The rear end of a servo motor carries an encoder that needs a closed cover, IP40 and flame class V-0. The motor's end face is the datum: a 42 mm square with two rounded and two fluted corners, whose flutes must let a 3 mm key pass to the motor's flange screws at (-16.3, 16.3) and (16.3, -16.3) mm, and two M3 threads, 9 mm deep, at (11, 16.8) and (-11, -16.8) mm from the axis. The encoder is 35 mm in diameter, and its connector reaches 24 mm high. A 7 mm cable leaves on the -x side at 33.3 mm height. A separate lid presses it down from above: 11.4 x 23.6 mm, centred 21.4 mm from the axis, with a tongue 9.2 mm wide over the cable and two 2.9 mm tapping screws 15 mm apart, at x = -22.6 mm. People will tug at the cable and lift the motor by the cover. The yearly need is 2,000.

A thin shell with a cable clamp built in is a moulding, and PC-ABS V0 gives toughness with the flame class. The walls are 1.8 mm thick with 0.6 degrees of draft, and follow the motor's outline, flutes included. The cable's jacket ends just behind the clamp, and at 40.5 mm high the cover leaves room for its thin cores to turn from the connector to the exit.

The clamp needs more width than the motor has, so a nose stands out 7.8 mm on the cable's side. It reaches a little way into one flute, but stays 2.8 mm from the axis of the flange screw's key, whose corners need 1.7 mm. Its open well holds two screw bosses and a round-bottomed notch for the cable, which the lid closes. A pull then ends in the nose and not at the connector. The mould is parted at the open rim, and a slide forms the wall under the nose.

The two long screws seat in notches 36 mm up. Clamping there would bend the roof, so a 1.5 mm rib on each side of a screw runs down to the motor's face and takes the force.

The model, in CadQuery:

```python
"""Encoder cover."""

import math
import cadquery as cq

CLEARANCE = {2: 2.2, 2.5: 2.9, 3: 3.4, 4: 4.5, 6: 6.6}
MOULD_DRAFT = 0.6
MOTOR_SQUARE, MOTOR_CORNER_R, FLUTE_START, FLUTE_APEX, FLUTE_R, FLUTE_EDGE_R = 42, 3.5, 11.5, 14.3, 4, 2.6
ENCODER_COVER_H = 40.5
SHELL, CROWN_HALF_W, CROWN_STEP, ROOF_FALL = 1.8, 13.2, 0.6, 2.4
COVER_SCREWS, NOTCH_W, NOTCH_Z = [(11, 16.8), (-11, -16.8)], 7.6, 36
RIB, RIB_OFFSET, RIB_Y = (1.5, 3.6), 2.7, 18
NOSE_X, NOSE_Z, NOSE_SLOPE = -28.8, 25.5, 10
LID_X = (-27.3, -15.5)
LID_HALF_W = 12
LID_SCREWS = [(-22.6, 7.5), (-22.6, -7.5)]
LID_BOSS_H = 4
CABLE_D, CABLE_Z, TONGUE_W = 7, 33.3, 9


def motor_outline(inset=0):
    """A square with two round corners, and two that are fluted for the key of the flange screws."""
    half = MOTOR_SQUARE / 2
    side = [(half, half), (-FLUTE_START, half), (-FLUTE_APEX, FLUTE_APEX), (-half, FLUTE_START)]
    points = side + [(-x, -y) for x, y in side]
    outline = cq.Wire.makePolygon([cq.Vector(x, y, 0) for x, y in points], close=True)
    for (x, y), radius in zip(side, (MOTOR_CORNER_R, FLUTE_EDGE_R, FLUTE_R, FLUTE_EDGE_R)):
        corners = [
            min(outline.Vertices(), key=lambda v: math.hypot(v.X - s * x, v.Y - s * y))
            for s in (-1, 1)
        ]
        outline = outline.fillet2D(radius, corners)
    if inset:
        outline = outline.offset2D(-inset)[0]
    return outline


def rounded_rect(width, height, radius, centres):
    """A sketch of equal rectangles with round corners."""
    return cq.Sketch().push(centres).rect(width, height).reset().vertices().fillet(radius).reset()


def encoder_cover_skin(inset=0):
    """The cover's main body under its crowned roof, with the two screw notches; with an inset, the room inside it."""
    half, top = MOTOR_SQUARE / 2, ENCODER_COVER_H - inset
    roof = [(CROWN_HALF_W - inset, top), (CROWN_HALF_W - inset + CROWN_STEP, top - CROWN_STEP), (half + 1, top - ROOF_FALL)]
    sections = [
        motor_outline(inset + z * math.tan(math.radians(MOULD_DRAFT))).moved(cq.Location(cq.Vector(0, 0, z)))
        for z in (0, ENCODER_COVER_H)
    ]
    crown = (
        cq.Workplane("YZ")
        .polyline([(-half - 1, 0), (half + 1, 0), *roof[::-1], *[(-y, z) for y, z in roof]])
        .close()
        .extrude(MOTOR_SQUARE, both=True)
    )
    width = NOTCH_W + 2 * inset
    notches = (
        cq.Workplane("XY", origin=(0, 0, NOTCH_Z - inset))
        .pushPoints([(x, y + math.copysign(5, y)) for x, y in COVER_SCREWS])
        .slot2D(10 + width, width, 90)
        .extrude(8, taper=-2)
    )
    return cq.Workplane(obj=cq.Solid.makeLoft(sections, True)).intersect(crown).cut(notches)


def encoder_cover_nose():
    """The box on the cover's side that takes the cable clamp."""
    rise = math.tan(math.radians(NOSE_SLOPE))
    length = LID_X[1] + 1 - NOSE_X
    below = (
        cq.Workplane("XZ")
        .polyline([(NOSE_X - 1, 0), (NOSE_X + 15, 0), (NOSE_X + 15, NOSE_Z - 14 * rise), (NOSE_X - 1, NOSE_Z + 2 * rise)])
        .close()
        .extrude(MOTOR_SQUARE, both=True)
    )
    return (
        cq.Workplane("XY", origin=(0, 0, NOSE_Z - 3))
        .placeSketch(rounded_rect(length, 2 * CROWN_HALF_W + 0.6, 1.5, [(NOSE_X + length / 2, 0)]))
        .extrude(ENCODER_COVER_H - NOSE_Z + 3, taper=MOULD_DRAFT)
        .cut(below)
    )


def encoder_cover_well():
    """What is open from above in the nose: the lid's well round two screw bosses, and the cable's notch."""
    floor, boss_top = NOSE_Z + SHELL + 0.3, ENCODER_COVER_H - LID_BOSS_H
    well = (
        cq.Workplane("XY", origin=(0, 0, ENCODER_COVER_H))
        .placeSketch(rounded_rect(LID_X[1] - LID_X[0], 2 * LID_HALF_W, 1, [(sum(LID_X) / 2, 0)]))
        .extrude(floor - ENCODER_COVER_H, taper=3)
    )
    bosses = (
        cq.Workplane("XY", origin=(0, 0, boss_top))
        .placeSketch(rounded_rect(9, 9, 2.5, [(x - 2, y + math.copysign(2, y)) for x, y in LID_SCREWS]))
        .extrude(floor - boss_top - 1, taper=-1)
    )
    screw_holes = (
        cq.Workplane("XY", origin=(0, 0, boss_top))
        .pushPoints(LID_SCREWS)
        .circle(1.15)
        .extrude(-(boss_top - floor - 0.4))
    )
    notch_depth = LID_X[0] - NOSE_X + 2
    cable = cq.Workplane("YZ", origin=(NOSE_X - 1, 0, 0)).center(0, CABLE_Z).circle(CABLE_D / 2).extrude(notch_depth)
    tongue_h = ENCODER_COVER_H - CABLE_Z
    top_half = (TONGUE_W + 0.6) / 2
    low_half = top_half - tongue_h / math.tan(math.radians(88.5))
    tongue = (
        cq.Workplane("YZ", origin=(NOSE_X - 1, 0, 0))
        .polyline([(-low_half, CABLE_Z), (low_half, CABLE_Z), (top_half, ENCODER_COVER_H), (-top_half, ENCODER_COVER_H)])
        .close()
        .extrude(notch_depth)
    )
    return well.cut(bosses).union(screw_holes).union(cable.union(tongue))


# a rib on each side of a screw takes its force down to the housing
ribs = (
    cq.Workplane("XY", origin=(0, 0, NOTCH_Z - 1))
    .pushPoints([(x + side * RIB_OFFSET, math.copysign(RIB_Y, y)) for x, y in COVER_SCREWS for side in (-1, 1)])
    .rect(*RIB)
    .extrude(1 - NOTCH_Z, taper=0.5)
)
screw_holes = (
    cq.Workplane("XY", origin=(0, 0, NOTCH_Z))
    .pushPoints(COVER_SCREWS)
    .circle(CLEARANCE[3] / 2)
    .extrude(-(SHELL + 0.1))
)

cover = (
    encoder_cover_skin()
    .union(encoder_cover_nose())
    .cut(encoder_cover_skin(SHELL))
    .cut(encoder_cover_well())
    .union(ribs)
    .cut(screw_holes)
)

result = cover
```
